Mist rises to a robot's head through telescopic pipes. This is the upper pipe, which moves with the head.
- The lower pipe is fixed, 25 mm outside.
- At the top, a PVC socket takes this pipe: 12 mm deep, 32.5 mm wide at its mouth and 32.1 at its root.
- With the head fully up, the lower pipe ends 515 mm below the socket's root, and the lid it stands on lies 888 mm below. The head comes down 300 mm.
- On its way the pipe passes a 33 mm hole.
- The joint must hold 300 Pa while sliding and at rest, with little drag.
- Chlorine and peroxide mist.
- 400 a year.

PVC tube of 32 x 3 mm is a stock size that fits the socket, passes the 33 mm hole and can be cemented in. Its 26 mm bore clears the fixed pipe by 0.5 mm all round.

With the head down, 588 mm remains between socket and lid. I saw the tube to 583 mm, which keeps 5 mm off the lid and still overlaps the fixed pipe by 68 mm with the head up.

The seal is a 25 x 2 O-ring in an inside groove near the lower end, turned 28.5 mm across and 2.7 wide. It leaves 1.75 mm for the 2 mm cord: a squeeze of 12 %, enough for 300 Pa and light enough to slide. The groove starts 5 mm from the end and keeps 1.75 mm of wall behind it.

A 1 mm chamfer on the upper end leads into the socket and clears the corner at its root.

CAD program (CadQuery, mm):

```python
"""Sliding duct."""

import cadquery as cq

DUCT_D = 25
SLEEVE_D, SLEEVE_WALL, SLEEVE_Z, SLEEVE_CHAMFER = 32, 3, 768, 1
SEAL_GROOVE = (DUCT_D + 3.5, 5, 2.7)  # diameter, start and width, for an O-ring 25 x 2 that slides with 12 % of squeeze; ring and fixed duct get PFPE grease, which bears the disinfectant
HEAD_Z = 1305
CHAMBER_Z = 46

SLEEVE_L = HEAD_Z + CHAMBER_Z - SLEEVE_Z

across, start, width = SEAL_GROOVE
duct = (
    cq.Workplane("XY")
    .circle(SLEEVE_D / 2)
    .extrude(SLEEVE_L)
    .faces(">Z")
    .edges()
    .chamfer(SLEEVE_CHAMFER)  # it leads into the chamber's socket, and clears its root
    .faces(">Z")
    .workplane(origin=(0, 0, SLEEVE_L))
    .hole(SLEEVE_D - 2 * SLEEVE_WALL)
)
groove = cq.Workplane("XY").workplane(offset=start).circle(across / 2).extrude(width)

result = duct.cut(groove)
```
